Two angular-contact bearings carry the first moving joint of a robot's wrist. One ring has to hold and preload them, and also carry the joint's shaft seal.

Along the joint's axis, from the forearm's axis: the bearings' outer rings, 90 across, end at 64. The housing has a relief 95 across from 64 to 66, then an M94×1 thread to its face at 71, and is 116 across outside. The seal is 75 × 85 × 5 and runs on a 75 mm track that turns with the joint. The moving knuckle, 88 across, begins at 75.

A jam can push outward with 1420 N. The ring must press on the bearings and never on the housing's face, and come off with a hand tool. Overspray and solvent reach it. Make 200 a year.

Everything has to fit into the 11 mm between bearing and knuckle. The ring is 10 mm long, from 64 to 74, which leaves 1 mm to the turning part.

A nose of 89 outside and 81 inside presses on the outer bearing ring only. Behind it comes the M94×1 thread, with about three turns engaged; 1420 N loads them with a few MPa. The joint reverses, and solvent can creep along the thread past the seal, so low-strength thread lock all round the thread secures and seals the ring. The first one must show that a hook spanner still frees it. The 108 rim starts at 71.8, 0.8 mm off the housing, so that all the tightening force goes into the bearings. Each bearing may be 0.15 mm narrow, and the two would use up a gap of 0.3 mm before the housing's own tolerance is counted. This one leaves 0.5 mm with the narrowest bearings, and a rim 2.2 mm thick.

The seal sits in an 85 bore against a step at 68, with at least 3.5 mm of wall round it beside the rim. Four slots in the rim take a hook spanner. They are 8 wide and 3.5 deep with square floors, as on bearing locknuts of this size, and are milled from the side. Slots 7 wide with floor corners of 3.2 mm radius would be half-round notches: a square nose 6 wide would go in only 1.9 mm and bear on a slope, so it could slip out.

C45 is turned from thick tube, which saves boring out a solid bar. Blackening it would not be enough: solvent washes out the oil, and the steel rusts. So it is zinc-plated, about 5 µm thick, for which a 6g thread has room. Thread lock sets slowly between zinc and the aluminium housing, so the thread gets an activator first.

The part in CadQuery (millimetres):

```python
"""J4 ring nut."""

import cadquery as cq

LEAD_IN = 0.5

J4_THREAD = 94
CASE_OUT = 71
NUT_SLOT = (8, 3.5)  # wide, deep; its floor is square, for the nose of a hook spanner

start, end = 64, 74
rim = 108
groove = J4_THREAD - 2
groove_end = CASE_OUT + 0.8

# C45, zinc-plated 5 µm; the thread is cut to 6g. The rim stays off the housing even with the narrowest bearings
# corners (d, z)
outside = [
    (89 - 2 * 0.4, start),
    (89, start + 0.4),
    (89, 65),
    (J4_THREAD - 2 * LEAD_IN, 65),
    (J4_THREAD, 65 + LEAD_IN),
    (J4_THREAD, 69.3),
    (groove, 69.3),
    (groove, groove_end),
    (rim, groove_end),
    (rim, end - LEAD_IN),
    (rim - 2 * LEAD_IN, end),
]
inside = [
    (81 + 2 * LEAD_IN, start),
    (81, start + LEAD_IN),
    (81, 68 - LEAD_IN),
    (81 + 2 * LEAD_IN, 68),
    (85, 68),
    (85, end - LEAD_IN),
    (85 + 2 * LEAD_IN, end),
]

nut = (
    cq.Workplane("XZ")
    .polyline([(d / 2, z) for d, z in outside + inside[::-1]])
    .close()
    .revolve(360, (0, 0), (0, 1))
)

wide, deep = NUT_SLOT
spanner_slots = (
    cq.Workplane("XY", origin=(0, 0, end - 3))
    .polarArray(rim / 2 + (8 - deep) / 2, 45, 360, 4)
    .rect(deep + 8, wide)
    .extrude(3)
)

result = nut.cut(spanner_slots)
```
